This link tilts between the two cheeks of a robot's forearm and carries the tool's drive. Datum: where the tilt axis crosses the tool axis.

- Tilt reducer on one side: seat 28 mm out, 56 mm pilot, 80 mm flange, 12 M3 on 74 mm. A 3 mm dowel stands 4 mm out of it on the same circle, straight behind the datum. Peak 37 N m.
- Opposite side: ball bearing 37 mm outside, 7 mm wide, its outer face 48 mm out. Two leads enter through it.
- Front: the tool drive's flange, 80 mm across, lies 57.5 mm ahead; 64 mm pilot, 12 M3 on 72 mm. A 3 mm dowel stands 3.5 mm out of it on the same circle, straight below the tool axis.
- Its motor, 40 mm square, reaches from 54.5 mm ahead to 37.5 mm behind. Its plugs stand 8.5 mm out toward the bearing. Beside it the leads make one loose turn of 32 mm radius about the tilt axis.
- The cheeks are 98 mm apart to 52 mm behind the datum, then narrow to 74 mm from 66 to 92 mm behind.
- It tilts ±115°. IP54. 400 a year.

The body is mostly a shell round a motor and a coil of leads, with precise seats on three sides. I sand cast it in A356 round one core, which is held through the side, front and rear openings, and mill the seats, both ends of the barrel and the rear face.

The main form is a barrel of 94 mm diameter and 96 mm length, which leaves 1 mm to each cheek. Its wall is 5.5 mm, so the 83 mm bay takes the turn of leads.

The motor's tail sits in a box 68 mm wide, which stays at least 3 mm clear of the narrowing cheeks on each side as it tilts. The rear stays open for the core and for access, with four M3 holes for a cap.

The tilt reducer stands on a 6 mm web, in an 81 mm pocket. Its peak puts only 37 / 0.037 / 12 = 83 N on each screw. The bearing's seat is 0.015 mm tight and ends on a 3 mm shoulder.

CAD program (FreeCAD, mm):

```python
"""Wrist body. The origin is the datum. J5 is the tilt, about y, with its reducer on +y; J6 is the tool's drive, which faces -x."""

import math

import FreeCAD as App
import Part
from FreeCAD import Vector

MARK = (3, 12, 2)       # index marks: width, length, depth
DRAFT = 1.5             # of cast faces that run along the pull
STOCK = 2.5             # on cast faces that are machined
LEAD_IN = 0.5           # chamfer at pilots and seats
PITCH = {3: 0.5, 4: 0.7, 5: 0.8, 6: 1, 8: 1.25, 16: 1.5}
TAP_DRILL = {3: 2.5, 4: 3.3, 5: 4.2, 6: 5, 8: 6.8, 16: 14.5}
PIN_LENGTH = {3: 8, 4: 10, 5: 12, 6: 16}                            # diamond dowels that clock the reducers
PIN_PLAY = 0.5
DRILL_POINT = 140
WRIST_R, WRIST_HALF, WRIST_FRONT = 47, 48, -57.5
RING_R = 40
RING_PILOT = (64, 3)
RING_WAIST = (-49, (30, -29))               # behind its collar the ring's boss draws in toward the barrel: from x, to radius and x
TAIL_HALF, TAIL_H, TAIL_END = 34, 42, 47
TAIL_SCREWS = [(y, z) for y in (-27, 27) for z in (-35, 35)]
J5_SEAT_Y = 28
J5_POCKET = 81
J5_PILOT = 56
STUB_BEARING = (25, 37, 7)                  # 6805-2RS: bore, outside, width
BEARING_GRIP = 0.015                        # interference in the seat
J5_RING_PCD = 74
J6_PCD = 72


def tan(angle):
    return math.tan(math.radians(angle))


def polar(r, angle):
    return r * math.cos(math.radians(angle)), r * math.sin(math.radians(angle))


def circle_of(count, pcd, first=0):
    return [polar(pcd / 2, first + 360 * k / count) for k in range(count)]


def across_x(x, way=1):
    return App.Placement(Vector(x, 0, 0), App.Rotation(Vector(0, 1, 0), Vector(0, 0, way), Vector(way, 0, 0)))


def across_y(y, way=-1):
    return App.Placement(Vector(0, y, 0), App.Rotation(Vector(1, 0, 0), Vector(0, 0, -way), Vector(0, way, 0)))


def outline(points):
    """A polygon; a third number rounds that corner."""
    corners = [Vector(p[0], p[1], 0) for p in points]
    joints = []
    for k, p in enumerate(points):
        corner = corners[k]
        if len(p) == 2:
            joints.append([corner])
            continue
        r = p[2]
        back = (corners[k - 1] - corner).normalize()
        ahead = (corners[(k + 1) % len(corners)] - corner).normalize()
        half = back.getAngle(ahead) / 2
        middle = (back + ahead).normalize() * (r / math.sin(half) - r)
        joints.append([corner + back * (r / math.tan(half)), corner + middle, corner + ahead * (r / math.tan(half))])
    edges = []
    for joint, following in zip(joints, joints[1:] + joints[:1]):
        if len(joint) == 3:
            edges.append(Part.Arc(*joint).toShape())
        edges.append(Part.LineSegment(joint[-1], following[0]).toShape())
    return Part.Wire(edges)


def belt_line(*circles):
    """The outline drawn tight round circles (u, v, r), listed anticlockwise."""
    pairs = list(zip(circles, circles[1:] + circles[:1]))
    touch = [math.degrees(math.atan2(b[1] - a[1], b[0] - a[0]) - math.acos((a[2] - b[2]) / math.dist(a[:2], b[:2]))) for a, b in pairs]

    def on(circle, angle):
        return Vector(circle[0], circle[1], 0) + Vector(*polar(circle[2], angle), 0)

    edges = []
    for k, (a, b) in enumerate(pairs):
        sweep = (touch[k] - touch[k - 1]) % 360
        edges.append(Part.Arc(on(a, touch[k - 1]), on(a, touch[k - 1] + sweep / 2), on(a, touch[k])).toShape())
        edges.append(Part.LineSegment(on(a, touch[k]), on(b, touch[k])).toShape())
    return Part.Wire(edges)


def slot(a, b, width):
    return belt_line((*a, width / 2), (*b, width / 2))


def prism(wire, plane, h0, h1):
    """The outline on the plane, drawn out from h0 to h1 along its normal."""
    face = Part.Face(wire).translated(Vector(0, 0, h0))
    return face.extrude(Vector(0, 0, h1 - h0)).transformed(plane.toMatrix())


def revolved(points, plane):
    """The section (radius, height), turned about the plane's normal."""
    face = Part.Face(outline(points)).rotated(Vector(0, 0, 0), Vector(1, 0, 0), 90)
    return face.revolve(Vector(0, 0, 0), Vector(0, 0, 1), 360).transformed(plane.toMatrix())


def rod(r, h0, h1, plane):
    return Part.makeCylinder(r, h1 - h0, Vector(0, 0, h0)).transformed(plane.toMatrix())


def bored(d, depth, plane):
    """A bore below the plane, with its lead-in."""
    return revolved([(0, 0), (d / 2 + LEAD_IN, 0), (d / 2, -LEAD_IN), (d / 2, -depth), (0, -depth)], plane)


def holes(plane, points, d, depth, tapped=False, blind=False):
    """A pattern of holes that enter at a plane, against its normal. Threads are drawn plain."""
    r = d / 2
    core = TAP_DRILL[d] / 2 if tapped else r
    section = [(0, 0), (r, 0), (r, -depth)]
    if blind:
        drill_depth = depth
        if tapped:
            drill_depth += 2 * PITCH[d]
            section += [(core, -depth), (core, -drill_depth)]
        section.append((0, -drill_depth - core / tan(DRILL_POINT / 2)))
    else:
        section.append((0, -depth))
    return [revolved(section, plane * App.Placement(Vector(u, v, 0), App.Rotation())) for u, v in points]


def index_mark(plane, r, angle, length=MARK[1]):
    """A round-bottomed groove in a surface that lies r from the plane's origin, from the end face at the plane."""
    width, _, depth = MARK
    return prism(slot(polar(r - depth + width / 2, angle), polar(r + width, angle), width), plane, 0, -length)


J5_SEAT = across_y(J5_SEAT_Y, 1)                                                # in the wrist body
J6_SEAT = across_x(WRIST_FRONT, -1)


def pin_hole(plane, pcd, angle, d, play=PIN_PLAY):
    """Half of a dowel that clocks a reducer, between two of its screws"""
    return holes(plane, [polar(pcd / 2, angle)], d, PIN_LENGTH[d] / 2 + play, blind=True)


J5_RING_HOLES = holes(J5_SEAT, circle_of(12, J5_RING_PCD, 15), 3, 6.5, tapped=True)
J6_RING_HOLES = holes(J6_SEAT, circle_of(12, J6_PCD, 15), 3, 7.5, tapped=True, blind=True)
J5_PIN_HOLE = pin_hole(J5_SEAT, J5_RING_PCD, 0, 3)
J6_PIN_HOLE = pin_hole(J6_SEAT, J6_PCD, 90, 3)
TAIL_HOLES = holes(across_x(TAIL_END), TAIL_SCREWS, 3, 6, tapped=True, blind=True)
TAIL_OPENING = (22, 28)         # half width, half height; tail_opening() shifts its sides to y = -25 and 21.8
WRIST_WEB, WRIST_BORE_DEPTH = 22, 11    # inner face of the web under the J5 reducer; depth of the front bore
PLUG_WAY = (-9, 25)             # behind that bore the cored window bulges round the plugs and leads of J6: y, radius
MARK_PAD = (-43, -45, 6)        # the pad that carries the J5 index mark: its face, its rear end (3 more are sunk in the barrel), half height


def tail_section(x, half_h):
    w, h = TAIL_HALF, half_h
    corner = w - h * tan(DRAFT)
    section = outline([(w, 0), (corner, h, 4), (-corner, h, 4), (-w, 0), (-corner, -h, 4), (corner, -h, 4)])
    return section.transformed(across_x(x).toMatrix())


def wrist_skin():
    barrel = rod(WRIST_R, -WRIST_HALF, WRIST_HALF, across_y(0))
    along_x = App.Placement(Vector(0, 0, 0), App.Rotation(Vector(0, 0, 1), Vector(0, -1, 0), Vector(1, 0, 0)))
    ring = revolved([(0, WRIST_FRONT), (RING_R, WRIST_FRONT), (RING_R, RING_WAIST[0]), RING_WAIST[1], (0, RING_WAIST[1][1])], along_x)
    skin = barrel.fuse(ring).removeSplitter()
    # the curve in which the ring's boss meets the barrel
    skin = skin.makeFillet(2, [e for e in skin.Edges if isinstance(e.Curve, Part.BSplineCurve)])
    tail = Part.makeLoft([tail_section(0, WRIST_R - 1.5), tail_section(TAIL_END, TAIL_H)], True, True)
    face, end, half = MARK_PAD
    pad = prism(outline([(face, 0), (face + 1, half), (-35, half + 4), (-35, -half - 4), (face + 1, -half)]), across_x(0), WRIST_FRONT, end + 3)
    return skin.fuse(tail).fuse(pad).removeSplitter()


def wrist_room(reach=1):
    """The bay of the J6 motor, carried out through each opening by reach"""
    near = STUB_BEARING[2] + 3 - WRIST_HALF
    pocket, pilot, stub = J5_POCKET / 2 - STOCK, J5_PILOT / 2 - STOCK, STUB_BEARING[1] / 2 - STOCK
    bay = revolved([(0, -WRIST_HALF - reach), (stub, -WRIST_HALF - reach), (stub, near), (WRIST_R - 5.5, near, 3), (WRIST_R - 5.5, WRIST_WEB), (pilot, WRIST_WEB),
                    (pilot, J5_SEAT_Y + STOCK), (pocket, J5_SEAT_Y + STOCK, 3), (pocket, WRIST_HALF + reach), (0, WRIST_HALF + reach)], across_y(0, 1))
    front = rod(RING_PILOT[0] / 2 - STOCK, WRIST_FRONT - reach, WRIST_FRONT + WRIST_BORE_DEPTH - 0.2, across_x(0))
    window = prism(belt_line((WRIST_WEB - 12.2, -15, 12), (WRIST_WEB - 12.2, 15, 12), (PLUG_WAY[0], 0, PLUG_WAY[1])), across_x(0), WRIST_FRONT + WRIST_BORE_DEPTH - 0.5, 0)
    tail = prism(tail_opening(), across_x(0), 0, TAIL_END + reach)
    return bay.fuse(front).fuse(window).fuse(tail).removeSplitter()


def tail_opening():
    u0, u1, v = -TAIL_OPENING[0] - 3, TAIL_OPENING[0] - 0.2, TAIL_OPENING[1]
    return outline([(u0, -v, 6), (u1, -v, 6), (u1, v, 6), (u0, v, 6)])


wrist = wrist_skin()
wrist = wrist.cut(wrist_room())
wrist = wrist.cut(rod(J5_POCKET / 2, 0, WRIST_HALF - J5_SEAT_Y, J5_SEAT))
wrist = wrist.cut(bored(J5_PILOT, J5_SEAT_Y - WRIST_WEB + 1, J5_SEAT))
wrist = wrist.cut(bored(STUB_BEARING[1] - BEARING_GRIP, STUB_BEARING[2], across_y(-WRIST_HALF)))
wrist = wrist.cut(bored(RING_PILOT[0], WRIST_BORE_DEPTH, J6_SEAT))
wrist = wrist.cut(J5_RING_HOLES + J5_PIN_HOLE + J6_RING_HOLES + J6_PIN_HOLE + TAIL_HOLES)
wrist = wrist.cut(index_mark(J6_SEAT, -MARK_PAD[0], 180, 10))

result = wrist.removeSplitter()
Part.show(result)
```
